Please design the mounting for a bought radio receiver in a racing quadcopter. The receiver is a flat-bottomed box, 32 x 17 x 3.5 mm, weighing 4.2 g. It lies centred on the top face of a power board that is also 17 mm wide, with its long side along the board.

Another circuit board hangs over it, with its underside 5.5 mm above the power board. Keep at least 1 mm of air between that board and the receiver. Aerials and wires leave from one short end and header pins from one long side, so nothing may stick out there.

Crashes reach 20 g, and there is steady motor vibration. The receiver has no screw holes. One per craft, 100 a year.

With no screw holes and only 5.5 - 3.5 = 2 mm of spare height, the receiver has to be stuck down. A 0.5 mm foam pad, adhesive on both faces, leaves 1.5 mm of air below the upper board. It also insulates the receiver from the power board and softens vibration.

The outline is 28 x 15 mm, which is 2 mm inside the receiver at each end and 1 mm inside at each side. Small errors in hand placement then leave no adhesive exposed near the wires or pins.

In a crash the receiver pulls with 0.0042 x 196 = 0.8 N, about 2 kPa over the pad's 420 mm². The pad is laser-cut from sheet, with 1 mm corners.

The model, in build123d:

```python
"""Receiver pad."""

from build123d import *

RECEIVER_PAD = (28, 15, 0.5)
BOARD_R = 1
size = RECEIVER_PAD
radius = BOARD_R

with BuildPart() as part:
    with BuildSketch() as outline:
        RectangleRounded(size[0], size[1], radius)
    extrude(outline.sketch, size[2])

result = part.part
```
